A drone's tilting motor cradle turns on two pins per rotor, and something must keep the cradle centred between its bearings. On each side, 7.5 mm separate the cradle's flat face from the bearing. The pin is 6 mm across and screws into the cradle, clamping the bearing's inner ring and this part with about 1.5 kN. The inner ring is 8.4 mm across outside. The outer ring's 15 mm flange stands level with it and must not be touched, since it does not turn. Eight go into each aircraft, so 240 a year.

This is a stepped sleeve, turned from 7075 bar, bored and parted off, then faced to length. The length of 7.5 mm matters most, because it sets where the cradle sits between its bearings.

At the bearing, the nose is 8 mm across, so it bears on the inner ring alone. It is 1.5 mm long, which holds the wider foot that far from the fixed flange.

At the cradle, the foot widens to 12 mm. It gives the pin's clamping force a broad seat, and the cradle does not rock on it.

The bore is 6.1 mm and slips over the 6 mm pin. That leaves a ring of 21 mm² at the nose. Under 1.5 kN it sees about 71 MPa, a small part of what the alloy bears. The sleeve turns with the cradle and the inner ring, so no face of it wears.

The model, in CadQuery:

```python
"""Pivot spacer. Its foot stands on the cradle, z = 0; its nose touches the bearing's inner ring only."""

import cadquery as cq

CHEEK_X = 26.5
BEARING_FLANGE = 1
CRADLE_HALF = 18
SPACER_D, SPACER_NOSE, SPACER_FOOT, SPACER_BORE, SPACER_LENGTH = 8, 1.5, 12, 6.1, CHEEK_X - BEARING_FLANGE - CRADLE_HALF

result = (
    cq.Workplane("XY")
    .circle(SPACER_FOOT / 2)
    .extrude(SPACER_LENGTH - SPACER_NOSE)
    .faces(">Z")
    .workplane()
    .circle(SPACER_D / 2)
    .extrude(SPACER_NOSE)
    .faces(">Z")
    .workplane()
    .hole(SPACER_BORE)
)
```
